- Stands between a robot's cast foot and the steel floor plate, and holds the foot 24 mm above the plate.
- Datum: the axis of the M24 screw that clamps foot, spacer and plate.
- The foot's machined pad is 78 mm across, centred on the screw.
- At two of the eight places a 16 mm dowel passes through as well, 27 mm from the screw. It locates the foot on the plate; the spacer must not disturb it.
- Load: about 160 kN of clamping force, and 28 kN more or less in an emergency stop.
- Indoors, with dust and washing water.
- 24,000 a year, eight to a robot.

The spacer only takes pressure, so mild steel is enough. I turn it as a plain disc 24 mm thick, with a 26 mm hole for the screw. At 86 mm across it still covers the whole 78 mm pad when it sits a millimetre off centre. The clamped area is about 4,000 mm², so 160 kN presses it with 40 MPa.

Only two places have a dowel, but I drill every spacer for one. Then there is a single piece to stock and none can be fitted in the wrong place. The hole is 17.5 mm, so the dowel passes freely and locates the foot alone. It leaves 7 mm of metal to the rim and 5 mm to the screw hole. The rim and the screw hole have 1 mm chamfers; the dowel hole is only deburred. The rim is painted against rust, but both flat faces are masked and stay bare where they are clamped. The ring of bare steel that shows round the foot, about 3 mm wide, is painted by brush once the screw is tight. The screw is stretched by only about 0.15 mm, so paint that gave way by a few hundredths under the foot would cost well over a tenth of the clamping force.

CAD program (CadQuery, mm):

```python
"""Foot spacer."""

import cadquery as cq

SPACER_D = 86
SPACER_BORE = 26
SPACER_T = 24
CHAMFER = 1
FOOT_DOWEL_OFFSET = 27  # from the screw toward the robot's upright axis, in the middle of its base; two dowels locate the base on the floor plate
FOOT_DOWEL_D = 16

result = (
    cq.Workplane("XY")
    .circle(SPACER_D / 2)
    .circle(SPACER_BORE / 2)
    .extrude(SPACER_T)
    .edges("%CIRCLE")
    .chamfer(CHAMFER)
    .faces(">Z")
    .workplane(origin=(0, 0, 0))
    .pushPoints([(FOOT_DOWEL_OFFSET, 0)])
    .hole(FOOT_DOWEL_D + 1.5)
)
```
